At each end of a food powder blender the mixing shaft turns at 31 rpm in a stuffing box, and this ring passes the follower's push on to the packing; 60 are needed a year. Measured from the end plate, the last packing ring ends at 60 mm and the box's mouth lies at 68 mm; the shaft is 100 mm in diameter, the box's bore is 120 mm, and the follower is a flat plate with a 104 mm bore that must be able to advance 10 mm before it meets the box. Purge air at 1 bar pushes back with 0.1 × 3,456 mm² = 346 N, and a fitter must be able to change the ring while the shaft and its bearing, which begins 140 mm from the end plate, stay in place.

The bearing closes the shaft's end, so a whole ring could not come off. One slit 5 mm wide lets this one be twisted open and taken off sideways. PTFE bends that far without cracking, suits food and does not score the shaft if it rubs.

The length is 18 mm: 8 mm inside the box and 10 mm standing out, which is the follower's travel as the packing wears.

The outside is 119.6 mm, 0.2 mm clear of the box all round. The bore is 100.6 mm, 0.3 mm clear of the shaft. If the ring is pushed against one side of the box, it therefore still misses the shaft by 0.1 mm.

The follower bears on it from 104 to 119.6 mm, about 2,700 mm², so the purge air adds only 346 / 2,700 = 0.13 MPa. The ring is turned from tube, as 60 a year would not pay for a mould.

CAD program (CadQuery, mm):

```python
"""Gland bush. Slit, so that it twists off the shaft; the follower presses it on the packing.

z = 0 is its inner end, 60 mm from the end plate, and z runs outward.
The LANTERN sizes are shared with another ring in the same box.
"""

import cadquery as cq

JOURNAL = 100
SEAL_BORE = 120
LANTERN_D = SEAL_BORE - 0.4
LANTERN_BORE = JOURNAL + 0.6
LANTERN_SLIT = 5
GLAND_BUSH_L = 18

ring = cq.Workplane("XY").circle(LANTERN_D / 2).circle(LANTERN_BORE / 2).extrude(GLAND_BUSH_L)
slit = cq.Workplane("XY").box(
    SEAL_BORE, LANTERN_SLIT, GLAND_BUSH_L, centered=(False, True, False)
)

result = ring.cut(slit)
```
